The brush of a pool cleaner is split in the middle. When the cleaner turns on the spot, its halves rotate against each other at 133 rpm each. Something must keep them apart and keep hair off the rod that aligns them.

Datum: the rod's axis, midway between the halves.
- Rod: 8 mm, stainless, loose in both halves.
- The hard cores of the halves end 5.6 to each side. Their end faces run from radius 4.7 to 22.4.
- Soft sleeves on the cores, radius 25.3 there, end 7 to each side and must not be rubbed.
- The floor is 43 from the axis.
- End thrust is light, from the brushes' drift only.
- It runs in gritty, chlorinated water without grease; 30,000 a year.

I fill the gap with a loose ring on the rod. It is 10.5 mm wide, which leaves 0.35 mm to each core, and 52 mm across, 0.7 mm proud of the sleeves, so hair finds only narrow gaps on its way to the rod.

Only the hub touches the cores. Its faces end at a radius of 6.5 mm, so light thrust rubs on a short lever and costs little torque. The rim lies outside the cores' radius and, while the ring sits centred and square, 1.75 mm from the soft sleeves. With the hub against a core this falls to 1.4 mm, and the play on the rod lets the ring tip by 2.4°, which takes another 0.8 mm at the rim. About 0.6 mm is left, so the sleeves still aren't rubbed.

Between hub and rim a 2.2 mm web is enough, and it keeps the section thin for moulding. The web lies in the middle, so both mould halves are alike in depth.

The bore is 8.3 mm in the middle and opens slightly toward both ends. That gives draft from a parting at mid-width and room for grit. Acetal runs on stainless steel without grease.

The model, in build123d:

```python
"""Centre ring."""

from build123d import *

SLEEVE_R = 26
RING_W = 10.5
ROD_D = 8

half, rod = RING_W / 2, ROD_D / 2 + 0.15
with BuildPart() as ring:
    with BuildSketch(Plane.XZ):
        side = [(rod + 0.06, half - 0.4), (rod + 0.4, half), (rod + 2.3, half), (rod + 2.4, 1.1), (SLEEVE_R - 2.4, 1.1), (SLEEVE_R - 2.3, half), (SLEEVE_R - 0.7, half), (SLEEVE_R - 0.08, half - 0.6)]
        Polygon(*[(r, -z) for r, z in side], (SLEEVE_R, 0), *side[::-1], (rod, 0), align=None)
    revolve(axis=Axis.Z)

result = ring.part
```
